A single-board computer in a metal case, 88 x 56 x 24.5 mm and 160 g, lies on the plywood floor of a portable robot. Hold down the end that carries its USB and network sockets, and keep the case from sliding out that way when the robot is tilted or knocked in transit. The sockets fill a field 52 mm wide, from 8.6 mm above the floor to the top of the case, and must stay open to plugs. The case's upper shell stops 22 mm short of this end. Here the case is a tray 5 mm high, above which the two USB sockets on the board stand bare to the full 24.5 mm, and the network socket 2.4 mm lower. A similar part holds the other end. The floor takes fixings 36 mm to each side of the case's centre line, 1.5 mm inward from its end face. The case has no holes to use, and its fans on top need free air. The robot is made ten times a year.

With no holes in the case, a strap over its end is the simplest hold. The strap is 3 mm thick and reaches 6 mm over the two USB sockets, which pass its hold through the board to the case. That leaves the fans free. Inside it is 56.4 mm wide, 0.2 mm clear on each side, and exactly as high as the USB sockets, so the screws bring it down on them with little strain on the board. Where a print comes out a tenth or two high, a layer of tape under the strap stops the rattle.

An end wall of 3 mm stops the case from sliding out. A window of 54 x 17.5 mm opens it from 7 mm above the floor upward, which frees all the sockets. The bar that remains below still stands 7 mm high and meets the case's tray over its full 5 mm, ample for 160 g.

Feet 4 mm thick carry one countersunk wood screw on each side. The piece is printed in PETG on its end wall. The arch then grows as a plain outline and needs no support under its 56 mm span.

The model, in FreeCAD:

```python
"""Front computer holder."""

import FreeCAD as App
import Part
from FreeCAD import Vector

WOOD_HEAD = 5
WOOD_CLEAR = 2.8
THIN_TAB = 4
SLIP = 0.2
COMPUTER_SIZE = (88, 56, 24.5)
COMPUTER_BOARD_Z = 7
STRAP_WALL, STRAP_GRIP, STRAP_SCREW_X = 3, 6, 36
SIDES = (-1, 1)


def span(x, y, z):
    """A block between the given limits."""
    return Part.makeBox(x[1] - x[0], y[1] - y[0], z[1] - z[0], Vector(x[0], y[0], z[0]))


def countersink(place, depth):
    """Seat for a 2.5 mm countersunk wood screw."""
    hole_radius, sink_radius = WOOD_CLEAR / 2, WOOD_HEAD / 2 + 0.1
    sink_depth = sink_radius - hole_radius  # 90 degree countersink
    hole = Part.makeCylinder(hole_radius, depth, place - Vector(0, 0, depth))
    sink = Part.makeCone(hole_radius, sink_radius, sink_depth, place - Vector(0, 0, sink_depth))
    return hole.fuse(sink)


window_width = 54
window_z = (COMPUTER_BOARD_Z, COMPUTER_SIZE[2])

half, high = COMPUTER_SIZE[1] / 2 + SLIP, COMPUTER_SIZE[2]
holder = span((-half - STRAP_WALL, half + STRAP_WALL), (-STRAP_WALL, STRAP_GRIP), (0, high + STRAP_WALL))
top_sides = [
    e for e in holder.Edges
    if e.CenterOfMass.z > high + STRAP_WALL - 0.01 and abs(e.CenterOfMass.x) > half
]
holder = holder.makeFillet(2, top_sides)
holder = holder.fuse(
    span((-STRAP_SCREW_X - 4.5, STRAP_SCREW_X + 4.5), (-STRAP_WALL, STRAP_GRIP), (0, THIN_TAB))
).removeSplitter()
holder = holder.cut(span((-half, half), (0, STRAP_GRIP), (0, high)))
holder = holder.cut(span((-window_width / 2, window_width / 2), (-STRAP_WALL, 0), window_z))
for i in SIDES:
    place = Vector(i * STRAP_SCREW_X, (STRAP_GRIP - STRAP_WALL) / 2, THIN_TAB)
    holder = holder.cut(countersink(place, THIN_TAB))

result = holder.removeSplitter()
Part.show(result)
```
